In a desk's drawer cabinet, a stack of sliding bars lets only one drawer open. This part guides the stack on the cabinet's side wall and carries the front ends of three drawer slides. Heights are from the floor.

- Bars: 28 mm wide, 18 mm deep, stacked from 130 to 671 mm. They sink 14 mm, and this part must stop them at both ends. Behind each slide screw they are notched 5 mm deep, at rest from 6 mm below the screw to 20 mm above it, to clear its nut and tip.
- 8 mm pins stand out of the bars, away from the wall: one at 661, pairs 10 mm above and below 586, 434 and 282, and one at 140.
- A spring, 16 mm across and 40 mm long as fitted, pushes up under the stack with 10 to 15 N.
- Slides: backs 20 mm off the wall, M4 screws on the stack's centreline at 531, 379 and 227, each loaded with about 300 N downwards.
- Wall studs: M4, 25 mm either side of the centreline, at 160, 390 and 620.
- 800 a year.

Guide and slide post want the same place, so I make them one part: a hat section, 32 mm wide and 20 mm high, in 1.2 mm DC01 steel. It is laser cut, folded and zinc plated, which keeps the sliding faces smooth and the slots to size.

Inside it measures 29.6 × 18.8 mm, a loose fit for the bars. Flanges of 16 mm take the six studs through 6.5 mm holes, so the track comes off with its bars.

The pins pass through slots 9 mm wide. The top one is 22 mm long, the pin plus 14 mm of travel, and stops the stack at both ends. The other slots are 44 mm long, at least 1 mm longer at each end than their pins need, so they never touch first while the stack moves as one. An opening drawer pushes down only the bars below it; the top slot can't stop those, so the lower ends of their own slots do, after 15 mm.

At the bottom a 26 mm wide flap folds in from the front face as the spring's seat. Three 5.4 mm holes take pressed-in M4 nuts for the slides.

The model, in CadQuery:

```python
"""Track. y is up, from the hat's lower end 91.2 mm above the floor; z is off the wall."""

import cadquery as cq

RELIEF = 0.5
FRAME_T = 1.2
HAT_W = 32
POST_H = 20
CLINCH_HOLE = 5.4
FIRST_TOP = 648
PITCH = 152
SLIDE_DROP = 117
TOPS = [FIRST_TOP - i * PITCH for i in range(3)]
BAR_DROP = 62
BAR_STROKE = 11
BAR_SPARE = 3
PIN_D = 8
PIN_IN = 10
SPRING_L = 40
TRACK_FLANGE, SLOT_W, SEAT_W, STUD_GAUGE, STUD_HOLE, STUD_ZS = 16, 9, 26, 50, 6.5, (160, 390, 620)  # the track is also a front slide post
LOCK_Z = 678
CAM_HUB = 12
CAM_GAP = 1
BAR_ENDS, BAR_TRAVEL, CAM_PIN_Z = [FIRST_TOP - BAR_DROP - i * PITCH for i in range(4)], BAR_STROKE + BAR_SPARE, LOCK_Z - CAM_HUB - CAM_GAP - PIN_D / 2
TRACK_Z = BAR_ENDS[-1] - SPRING_L + FRAME_T
TRACK_TOP = CAM_PIN_Z + PIN_IN
SIDES = (-1, 1)
STUD_HOLES = [(s * STUD_GAUGE / 2, z - TRACK_Z) for z in STUD_ZS for s in SIDES]


def hat(width, height, flange, t, length):
    """A hat section along +y; the inside radius of its bends is one thickness."""
    x = width / 2
    half = [(x - t, height - t), (x - t, 0), (x + flange, 0), (x + flange, t), (x, t), (x, height)]
    body = (
        cq.Workplane("XZ")
        .polyline(half + [(-u, v) for u, v in reversed(half)])
        .close()
        .extrude(-length)
    )

    def at_bend(e):
        return abs(e.Center().x) < x + t / 2

    def inside(e):
        return t / 2 < e.Center().z < height - t / 2

    body = body.edges("|Y").filter(lambda e: at_bend(e) and inside(e)).fillet(t)
    return body.edges("|Y").filter(lambda e: at_bend(e) and not inside(e)).fillet(2 * t)


track = hat(HAT_W, POST_H, TRACK_FLANGE, FRAME_T, TRACK_TOP - TRACK_Z)

# the spring's seat
face, seat = POST_H - FRAME_T, -FRAME_T
spring_seat = (
    cq.Workplane("YZ")
    .polyline([
        (HAT_W, POST_H),
        (seat - FRAME_T, POST_H),
        (seat - FRAME_T, RELIEF),
        (seat, RELIEF),
        (seat, face),
        (HAT_W, face),
    ])
    .close()
    .extrude(SEAT_W / 2, both=True)
    .edges(cq.selectors.NearestToPointSelector((0, seat, face)))
    .fillet(FRAME_T)
    .edges(cq.selectors.NearestToPointSelector((0, seat - FRAME_T, POST_H)))
    .fillet(2 * FRAME_T)
)
track = track.union(spring_seat)

# the top pin's slot stops the whole stack at both ends; the others' lower ends stop the bars below an open drawer
for z, pins in [(CAM_PIN_Z, PIN_D), *[(z, 2 * PIN_IN + PIN_D + 2 * CAM_GAP) for z in BAR_ENDS]]:
    track = track.cut(
        cq.Workplane("XY")
        .center(0, z - BAR_TRAVEL / 2 - TRACK_Z)
        .slot2D(pins + BAR_TRAVEL, SLOT_W, 90)
        .extrude(POST_H)
    )

clinch_holes = (
    cq.Workplane("XY")
    .pushPoints([(0, top - SLIDE_DROP - TRACK_Z) for top in TOPS])
    .circle(CLINCH_HOLE / 2)
    .extrude(POST_H)
)
stud_holes = cq.Workplane("XY").pushPoints(STUD_HOLES).circle(STUD_HOLE / 2).extrude(FRAME_T)

result = track.cut(clinch_holes).cut(stud_holes)
```
